Design the housing of a small compressed-air regulator with its filter below. Heights count from the port axis.
- Supply is up to 15 bar. With 10 bar in and 6.3 set, it passes 1,200 Nl/min for at most 1 bar lost.
- The ends are 42 mm apart. Each takes a metal insert: a 24 mm hexagon 6.5 mm deep, then an 18.85 mm sealed spigot to 12.5 mm. Each insert brings 10 N m and 425 N of pull. Two 2.2 mm cross screws hold it; they run from front to back, 3.25 mm in from the end, 10.4 mm above and below the port axis.
- The filter bowl has 9 mm of M34 x 1.5 thread and an O-ring above it for a 31.4 mm bore. It pulls with 1,160 N. A jacket round it is keyed in the housing by two tabs, front and back, 20.6 mm wide and reaching up to -13.2 mm.
- A 9 mm rubber-faced poppet shuts upward at -6 mm and opens 1.3 mm. An M14 x 1 plug carries it.
- A diaphragm with a 2 mm thick bead, 29 mm across, is clamped at +20.5 mm. A 4 mm rod links it to the poppet. A flange with an apron front and back clamps its cover, with four 2.9 mm tapping screws on a 30 mm square.
- Add a front G1/8 gauge port, a second one at the rear that is plugged, and holes for two M4 wall screws.
- Expect 0 to 45 °C, water and mineral oil.
- 50,000 a year. We mould plastics with up to four side slides and have no foundry.

The housing must hold 15 bar, take a fitter's torque and route air down to the bowl and back. It is injection moulded in PA6-GF30. Two mould halves and four slides give six directions, so every passage runs along one of them. Unscrewing cores form the bowl and plug threads; the G1/8 ports are tapped afterwards.

Inlet air passes round a central valve tower into the bowl and returns through a 7.5 mm seat. The outlet window is 5.5 x 6 mm, close to the 31 mm² that the poppet opens at 1.3 mm (π × 7.5 × 1.3). A slot beside the window lets the jet draw on the diaphragm chamber, so the valve opens further as flow rises.

The bowl seals above its thread, which keeps pressure off the threaded collar. On the 8 mm of thread engaged, shear is about 1,160 / (π × 34 × 8 / 2) = 2.7 MPa. The diaphragm's recess is 1.6 mm deep and squeezes the 2 mm bead by 20%. Hexagonal pockets take the 10 N m, and hollows round them keep thick sections out of the ends.

The model, in FreeCAD:

```python
"""Regulator body."""

import FreeCAD as App
import Part
from FreeCAD import Vector
import math

DRAFT, DEEP_DRAFT = 0.6, 1  # degrees
WALL = 2
PLAY = 0.2  # between mouldings
LEAD_IN = 0.8
MODULE = 42
HALF = MODULE / 2
BODY_TOP, BODY_BOTTOM, BODY_CHAMFER = 16.5, -24.5, 2
PANEL_W, PANEL_Y, PANEL_TOP, PANEL_BOTTOM = 20.6, 21.8, 13.5, -13
STRIP_X, STRIP_W, STRIP_BOTTOM, RIBS, RIB_PITCH, RIB_ROOT, RIB_TIP = 11.3, 9.2, -20, 33, 1.1, 21.2, 21.6
POCKET_X, POCKET_TOP, POCKET_BOTTOM, PORT_BOSS_AF, SLEEVE_R, SOCKET_R = 13.3, 13.5, -22.2, 31, 3.15, 20.5
G18_D = 9.73
G18_DRILL = 8.8
G18_DEPTH = 8.5
AUX_Z, AUX_SEAT_D, AUX_SEAT_Y, AUX_RELIEF_D, AUX_RELIEF_L = 5, 15.5, 19.3, 10, 0.9
DIAL_D, DIAL_Z, DIAL_DEPTH = 5, -19, 0.4  # recess of the mould's date insert
AUX_BOSS_D, AUX_PASSAGE_D, TAP_ROOM, CORING_X, CORING_Y = 13.6, 3.5, 1.5, (6.3, 11.8), (17.6, 18.8)
CORE_PINS, CORE_PIN_D = (32, 19), 3.4
CROSS_X, CROSS_Z, CROSS_HOLE_D = 17.75, 10.4, 4.6
CROSS_SEAT_Y, CROSS_END_Y, CROSS_CLEAR_D, CROSS_PILOT_D = -10.8, 12.5, 2.4, 1.75
MOUNT_X, MOUNT_Z, MOUNT_D = 16.75, -15.8, 4.2  # for M4 wall screws
SCREW_PITCH = 30
POST_D = 6.4
POST_TOP = 20.8
PILOT_D = 2.3
PILOT_DEPTH = 7.5
RING_R, RING_TOP, RECESS_R, CHAMBER_R, PORT_WALL_R = 16.7, 20.5, 15.1, 12.5, 11.3
BOWL_THREAD = 34
CEILING = -19
COLLAR_R = 18.7
COLLAR_END = -32
BOWL_SEAL_D = 31.4
BOWL_THREAD_END = -23.8
GALLERY_R, GALLERY_LOW, GALLERY_HIGH, INNER_X, INNER_Y = 14.4, -6.5, -1.5, 7, 8.2
HEX_AF, BUSHING_L = 24, 12.5
HEX_L = 6.5
SPIGOT_BORE = 19
SEAL_AT = 8.8
SEAL_GROOVE_W = 2
PLUG_HEAD = PANEL_Y - AUX_SEAT_Y
APRON_Y = 20.4
BEAD_GLAND = 1.6
MEMBRANE = 1.05
STUD_D = 9
STUD_L = 4
GASKET_LIP = 0.8
STROKE = 1.5
FREE_TRAVEL = 1  # backed off, the diaphragm holds the relief gasket off the rod, so that the outlet vents to zero
PLATE_TRAVEL = FREE_TRAVEL + STROKE
SEAT_Z, SEAT_D, SEAT_LAND, THROAT_D, THROAT_TOP, FUNNEL_H, VALVE_ROOM_R, VALVE_TOWER_R = -6, 7.5, 0.3, 7, 7.5, 2.2, 6.3, 8.5
INLET_X, WINDOW_BOTTOM, WINDOW_TOP, WELL_Y, ASPIRATOR_Z, ASPIRATOR_H, ASPIRATOR_DEPTH = -5, -3, 3, 5, 1, 2, 3
ROD_GUIDE_D = 4.25
DIAPHRAGM_Z = RING_TOP - BEAD_GLAND
PLATE_Z = DIAPHRAGM_Z + FREE_TRAVEL + MEMBRANE
GASKET_Z = PLATE_Z - STUD_L + GASKET_LIP
BAFFLE_THREAD = 14
BAFFLE_THREAD_L = 8
BAFFLE_RING_Z = CEILING - 2  # the plug's threaded ring stands 2 mm out of the valve tower
BAFFLE_THREAD_TOP = BAFFLE_RING_Z + BAFFLE_THREAD_L  # the plug seats on this shoulder, not on the cartridge
PAD_Y = 20.5
TAB_Y = 19.1
SUMP_Z = 8.5
CORNERS = [(x * SCREW_PITCH / 2, y * SCREW_PITCH / 2) for x in (-1, 1) for y in (-1, 1)]
CROSS_PLACES = [(x * CROSS_X, z * CROSS_Z) for x in (-1, 1) for z in (-1, 1)]
AUX_SEATS = [(Vector(0, side * AUX_SEAT_Y, AUX_Z), Vector(0, side, 0)) for side in (-1, 1)]
X, Y, Z = Vector(1, 0, 0), Vector(0, 1, 0), Vector(0, 0, 1)


def lean(height, angle=DRAFT):
    """What the draft takes off a wall of this height."""
    return abs(height) * math.tan(math.radians(angle))


def level(z, x=0, y=0):
    return Vector(x, y, z)


def facing_x(x, z=0):
    """Stands an XY profile up in the YZ plane at x, with its normal along +x."""
    return App.Placement(Vector(x, 0, z), App.Rotation(Vector(1, 1, 1), 120))


def polygon(points):
    return Part.makePolygon(points + points[:1])


def revolved(profile, base=Vector(), axis=Z):
    """Revolves (radius, height) points about an axis through the base."""
    section = Part.Face(polygon([Vector(r, 0, h) for r, h in profile]))
    solid = section.revolve(Vector(), Z, 360)
    solid.Placement = App.Placement(base, App.Rotation(Z, axis))
    return solid


def rod(d, length, base=Vector(), axis=Z, taper=0):
    """A round boss or hole that starts at the base and narrows by the taper."""
    direction = axis * (1 if length > 0 else -1)
    if taper:
        return Part.makeCone(d / 2, d / 2 - lean(length, taper) * (1 if taper > 0 else 1), abs(length), base, direction)
    return Part.makeCylinder(d / 2, abs(length), base, direction)


def rectangle(w, h):
    return [Vector(x * w / 2, y * h / 2, 0) for x, y in ((-1, -1), (1, -1), (1, 1), (-1, 1))]


def hexagon(flat):
    """Corners of a hexagon with its flats at this radius."""
    r = flat / math.cos(math.radians(30))
    return [Vector(r * math.cos(math.radians(a)), r * math.sin(math.radians(a)), 0) for a in range(0, 360, 60)]


def rounded(centres, r):
    """An outline with corners of radius r about these centres, anticlockwise."""
    following = centres[1:] + centres[:1]
    sides = [(b - a).normalize() for a, b in zip(centres, following)]
    out = [Vector(side.y, -side.x, 0) * r for side in sides]
    edges = []
    for i, centre in enumerate(centres):
        middle = (sides[i - 1] - sides[i]).normalize() * r
        edges.append(Part.Arc(centre + out[i - 1], centre + middle, centre + out[i]).toShape())
        edges.append(Part.makeLine(centre + out[i], following[i] + out[i]))
    return Part.Wire(edges)


def loft(start, end, length, place=App.Placement()):
    """A ruled solid between two XY outlines, the second one moved up by the length."""
    solid = Part.makeLoft([start, end.translated(Vector(0, 0, length))], True, True)
    solid.Placement = place
    return solid


def drafted(centres, r, length, place):
    """A drafted solid with round corners, widest at its start."""
    return loft(rounded(centres, r), rounded(centres, r - lean(length)), length, place)


def block(x0, x1, y0, y1, start, stop, corner=0.8):
    """An upright drafted block with round corners, widest at its start."""
    centres = rectangle(abs(x1 - x0) - 2 * corner, abs(y1 - y0) - 2 * corner)
    place = App.Placement(level(start, (x0 + x1) / 2, (y0 + y1) / 2), App.Rotation())
    return drafted(centres, corner, stop - start, place)


def both_sides(shape):
    return [shape, shape.rotated(Vector(), Z, 180)]


def end_hollows():
    """The lightening pockets and the bushing's seat in a body's +x end."""
    end, depth = Vector(HALF, 0, 0), HALF - POCKET_X
    w, h, inset = MODULE - 2 * WALL, POCKET_TOP - POCKET_BOTTOM, lean(depth)
    hollow = loft(polygon(rectangle(w, h)), polygon(rectangle(w - 2 * inset, h - 2 * inset)),
                  -depth, facing_x(HALF, (POCKET_TOP + POCKET_BOTTOM) / 2))
    hollow = hollow.cut(drafted(hexagon(PORT_BOSS_AF / 2 + inset - 3), 3, depth, facing_x(POCKET_X)))
    for x, z in ((CROSS_X, CROSS_Z), (CROSS_X, -CROSS_Z), (MOUNT_X, MOUNT_Z)):  # sleeves round the cross and wall holes
        low, high = Vector(x, -HALF, z - SLEEVE_R), Vector(x, -HALF, z + SLEEVE_R)
        root = SLEEVE_R + lean(x)
        sleeve = Part.Wire([
            Part.Arc(low, Vector(x + SLEEVE_R, -HALF, z), high).toShape(),
            Part.makeLine(high, Vector(0, -HALF, z + root)),
            Part.makeLine(Vector(0, -HALF, z + root), Vector(0, -HALF, z - root)),
            Part.makeLine(Vector(0, -HALF, z - root), low),
        ])
        hollow = hollow.cut(Part.Face(sleeve).extrude(Vector(0, MODULE, 0)))
    hollow = hollow.cut(rod(2 * SOCKET_R, PANEL_BOTTOM - BODY_BOTTOM, level(BODY_BOTTOM)))
    flat = (HEX_AF + PLAY) / 2
    socket = loft(polygon(hexagon(flat)), polygon(hexagon(flat - lean(HEX_L))), -HEX_L, facing_x(HALF))
    r = SPIGOT_BORE / 2
    bore = revolved([(0, -HEX_L), (r + LEAD_IN / 2, -HEX_L), (r, -HEX_L - LEAD_IN), (r, -BUSHING_L), (0, -BUSHING_L)], end, X)
    dial = rod(DIAL_D, SOCKET_R - DIAL_DEPTH - HALF, Vector(HALF, 0, DIAL_Z), X)
    return hollow.fuse([socket, bore, dial]).removeSplitter()


def face_hollows(aux_end):
    """The holes that open to a body's front and back, as moulded; the ports' passages stop at aux_end from the middle."""
    holes = []
    for seat in AUX_SEATS:
        for d, depth in ((AUX_SEAT_D, PLUG_HEAD), (AUX_RELIEF_D, -AUX_RELIEF_L), (AUX_PASSAGE_D, aux_end - AUX_SEAT_Y)):
            holes.append(rod(d, depth, *seat))
        holes.append(rod(G18_DRILL, -G18_DEPTH - TAP_ROOM, *seat, DRAFT))
    for x, z in CROSS_PLACES:
        steps = ((CROSS_HOLE_D, -PANEL_Y, CROSS_SEAT_Y), (CROSS_CLEAR_D, CROSS_SEAT_Y, 0), (CROSS_PILOT_D, 0, CROSS_END_Y), (CROSS_HOLE_D, PANEL_Y, CROSS_END_Y))
        for d, start, stop in steps:
            holes.append(rod(d, stop - start, Vector(x, start, z), Y, DRAFT * (d == CROSS_HOLE_D)))
    for x in (-MOUNT_X, MOUNT_X):
        mouth = MOUNT_D / 2 + lean(PANEL_Y) / 2
        holes.append(revolved([(0, -PANEL_Y), (mouth, -PANEL_Y), (MOUNT_D / 2, 0), (mouth, PANEL_Y), (0, PANEL_Y)], Vector(x, 0, MOUNT_Z), Y))
    return holes[0].fuse(holes[1:]).removeSplitter()


def well_outline(r):
    """A well between the ring and the body's side, with corners of radius r about fixed centres."""
    (near, far), deep = CORING_X, CORING_Y[0]
    left, right, top = near + 1, far - 1, deep - 1
    reach = RING_R + 0.1 + 1  # from the axis to the centres of the corners at the ring
    a, b = Vector(left, top, 0), Vector(right, top, 0)
    c = Vector(right, math.sqrt(reach**2 - right**2), 0)
    d = Vector(left, math.sqrt(reach**2 - left**2), 0)
    c_in, d_in = c * (-1 / reach), d * (-1 / reach)

    def corner(centre, start, stop):
        return Part.Arc(centre + start * r, centre + (start + stop).normalize() * r, centre + stop * r).toShape()

    return Part.Wire([
        corner(a, X * -1, Y),
        Part.makeLine(a + Y * r, b + Y * r),
        corner(b, Y, X),
        Part.makeLine(b + X * r, c + X * r),
        corner(c, X, c_in),
        Part.Arc(c + c_in * r, (c + d).normalize() * (reach - r), d + d_in * r).toShape(),
        corner(d, d_in, X * -1),
        Part.makeLine(d - X * r, a - X * r),
    ])


def top_coring():
    far, shallow = CORING_X[1], CORING_Y[1]
    # evens the walls under the flange
    depth = CEILING + 2 * WALL - BODY_TOP
    well = loft(well_outline(1), well_outline(1 - lean(depth)), depth)
    wells = []
    for shape in (well, well.mirror(Vector(), X)):
        wells += both_sides(shape.translated(level(BODY_TOP)))
    coring = block(-far + 1, far - 1, -shallow, shallow, BODY_TOP, AUX_Z + AUX_SEAT_D / 2).fuse(wells)
    coring = coring.cut(rod(2 * RING_R, AUX_Z - BODY_TOP, level(BODY_TOP), Z, -DRAFT))
    pins = [rod(CORE_PIN_D, POCKET_TOP + PLAY - BODY_TOP, level(BODY_TOP, x * CORE_PINS[0] / 2, y * CORE_PINS[1] / 2), Z, DRAFT)
            for x in (-1, 1) for y in (-1, 1)]
    return coring.fuse(pins).removeSplitter()


def top_chamber():
    # its floor follows the ports
    chamber = rod(2 * CHAMBER_R + 1, AUX_Z - RING_TOP, level(RING_TOP), Z, DRAFT)
    chamber = chamber.cut(rod(2 * PORT_WALL_R, MODULE, Vector(-HALF, 0, 0), X))
    return chamber.cut(rod(AUX_BOSS_D, MODULE, Vector(0, -HALF, AUX_Z - PLAY), Y))


def tab_pocket():
    """The recess for the jacket's tab, cored on behind the panel."""
    x = PANEL_W / 2 + PLAY
    pocket = block(-x, x, TAB_Y - PLAY, PANEL_Y + 1, BODY_BOTTOM, PANEL_BOTTOM, corner=0.2)
    core = block(-x + WALL, x - WALL, TAB_Y - PLAY, PAD_Y, BODY_BOTTOM, AUX_Z - AUX_SEAT_D / 2 - 3, corner=0.4)
    return pocket.fuse(core).removeSplitter()


def gallery_floor():
    """The room over the bowl, up to the ports."""
    w, height = 2 * (HALF - HEX_L - 1.5), GALLERY_LOW - CEILING
    inset = lean(height)
    room = loft(polygon(rectangle(w, MODULE)), polygon(rectangle(w - 2 * inset, MODULE - 2 * inset)),
                height, App.Placement(level(CEILING), App.Rotation()))
    return room.cut(rod(2 * PORT_WALL_R, MODULE, Vector(-HALF, 0, 0), X))


def tap_aux_ports(body):
    for seat in AUX_SEATS:
        body = body.cut(rod(G18_D, -G18_DEPTH, *seat))
        body = body.cut(rod(G18_DRILL, -G18_DEPTH - TAP_ROOM, *seat))
    return body


def body_shell():
    """The housing before the diaphragm's recess, the gallery and the valve's bore are cut."""
    low, side = BODY_BOTTOM + BODY_CHAMFER, HALF - BODY_CHAMFER
    section = [(-HALF, BODY_TOP), (-HALF, low), (-side, BODY_BOTTOM), (side, BODY_BOTTOM), (HALF, low), (HALF, BODY_TOP)]
    body = Part.Face(polygon([Vector(-HALF, y, z) for y, z in section])).extrude(Vector(MODULE, 0, 0))
    panel = Part.makeBox(PANEL_W, 2 * PANEL_Y, PANEL_TOP - PANEL_BOTTOM, Vector(-PANEL_W / 2, -PANEL_Y, PANEL_BOTTOM))
    ribs = [(RIB_TIP if k % 2 else RIB_ROOT, STRIP_BOTTOM + k * RIB_PITCH / 2) for k in range(2 * RIBS + 1)]
    strips = []
    for x in (STRIP_X, -STRIP_X - STRIP_W):
        outline = [Vector(x, y, z) for y, z in [(HALF, STRIP_BOTTOM), *ribs, (HALF, ribs[-1][1])]]
        strips += both_sides(Part.Face(polygon(outline)).extrude(Vector(STRIP_W, 0, 0)))
    body = body.fuse([panel, *strips]).removeSplitter()
    recess = Part.makeBox(PANEL_W + 2 * PLAY, 2, 2 * (BODY_TOP - PANEL_TOP),
                          Vector(-PANEL_W / 2 - PLAY, APRON_Y - PLAY, PANEL_TOP))
    body = body.cut(both_sides(recess))  # recesses for the flange's aprons
    body = body.cut([top_coring(), *both_sides(tab_pocket())])
    additions = [
        rod(2 * COLLAR_R, COLLAR_END - BODY_BOTTOM, level(BODY_BOTTOM), Z, DEEP_DRAFT),
        rod(2 * RING_R, RING_TOP - BODY_TOP, level(BODY_TOP), Z, DRAFT),
    ]
    length = SCREW_PITCH * math.sqrt(2)
    for angle in (45, -45):  # ribs from the ring to the posts
        additions.append(Part.makeBox(length, 3, 3, Vector(-length / 2, -1.5, BODY_TOP)).rotated(Vector(), Z, angle))
    for corner in CORNERS:
        additions.append(rod(POST_D, POST_TOP - BODY_TOP, level(BODY_TOP, *corner), Z, DRAFT))
    body = body.fuse(additions).removeSplitter()
    body = body.cut([rod(PILOT_D, -PILOT_DEPTH, level(POST_TOP, *corner)) for corner in CORNERS])
    r, seal = BOWL_THREAD / 2, BOWL_SEAL_D / 2  # the bowl seals in a plain bore past its thread
    body = body.cut(revolved([(0, COLLAR_END), (r, COLLAR_END), (r, BOWL_THREAD_END), (seal, BOWL_THREAD_END + 1), (seal, CEILING), (0, CEILING)]))
    return body.cut([top_chamber(), *both_sides(end_hollows()), face_hollows(WELL_Y + 1)])


def regulator_passages():
    """The inlet recess and the outlet window."""
    floor = HALF - BUSHING_L
    length = floor + INLET_X
    inlet = rod(SPIGOT_BORE - 2, length, Vector(-floor, 0, 0), X, DRAFT)
    above = [(-floor, WINDOW_BOTTOM), (INLET_X, WINDOW_BOTTOM + lean(length)), (INLET_X, HALF), (-floor, HALF)]
    inlet = inlet.common(Part.Face(polygon([Vector(x, -HALF, z) for x, z in above])).extrude(Vector(0, MODULE, 0)))
    window = drafted(rectangle(THROAT_D - 1.5 - 2, WINDOW_TOP - WINDOW_BOTTOM - 2), 1,
                     1.5 - floor, facing_x(floor, (WINDOW_BOTTOM + WINDOW_TOP) / 2))
    # the outlet jet draws on the wells, which offsets the spring's droop
    reach = INNER_Y - 1 - ASPIRATOR_H / 2
    aspirator = drafted([Vector(-reach, 0, 0), Vector(reach, 0, 0)], ASPIRATOR_H / 2,
                        -ASPIRATOR_DEPTH, facing_x(floor, ASPIRATOR_Z))
    return inlet, window.fuse(aspirator).removeSplitter()


tapped = True

# leads the inlet air round the valve tower down to the bowl
gallery = gallery_floor().fuse([
    block(-INNER_X, INNER_X, -HALF, HALF, CEILING, GALLERY_HIGH),
    block(SEAL_AT + SEAL_GROOVE_W - HALF, INLET_X - 0.3, -PORT_WALL_R + 1, PORT_WALL_R - 1, CEILING, 1),
]).removeSplitter()
gallery = gallery.common(rod(2 * GALLERY_R, THROAT_TOP - CEILING, level(CEILING), Z, DRAFT))
gallery = gallery.cut(rod(2 * VALVE_TOWER_R, THROAT_TOP - CEILING, level(CEILING), Z, -DRAFT))

body = body_shell()
body = body.cut(rod(2 * RECESS_R, -BEAD_GLAND, level(RING_TOP)))
body = body.fuse(rod(STUD_D, PLATE_Z - STUD_L - PLATE_TRAVEL - SUMP_Z, level(SUMP_Z), Z, DRAFT)).removeSplitter()  # rod guide and stroke stop
body = body.cut([gallery, *regulator_passages()])
seat, throat, guide = SEAT_D / 2, THROAT_D / 2, ROD_GUIDE_D / 2
body = body.cut(revolved([
    (0, CEILING), (BAFFLE_THREAD / 2, CEILING), (BAFFLE_THREAD / 2, BAFFLE_THREAD_TOP), (VALVE_ROOM_R, BAFFLE_THREAD_TOP),
    (VALVE_ROOM_R - 0.1, SEAT_Z + 1), (throat + 1.2, SEAT_Z + 1), (seat + SEAT_LAND, SEAT_Z), (seat, SEAT_Z), (throat, SEAT_Z + 1),
    (throat - lean(THROAT_TOP - SEAT_Z), THROAT_TOP), (guide, THROAT_TOP + FUNNEL_H), (guide, GASKET_Z), (0, GASKET_Z),
]))  # a funnel leads the rod into its guide
for side in (-1, 1):  # wells that bring the outlet pressure to the diaphragm and the gauge ports
    body = body.cut(block(INLET_X + 1.5, INNER_X, side * WELL_Y, side * INNER_Y, BODY_TOP, GALLERY_HIGH + WALL))
if tapped:
    body = tap_aux_ports(body)

result = body.removeSplitter()
Part.show(result)
```
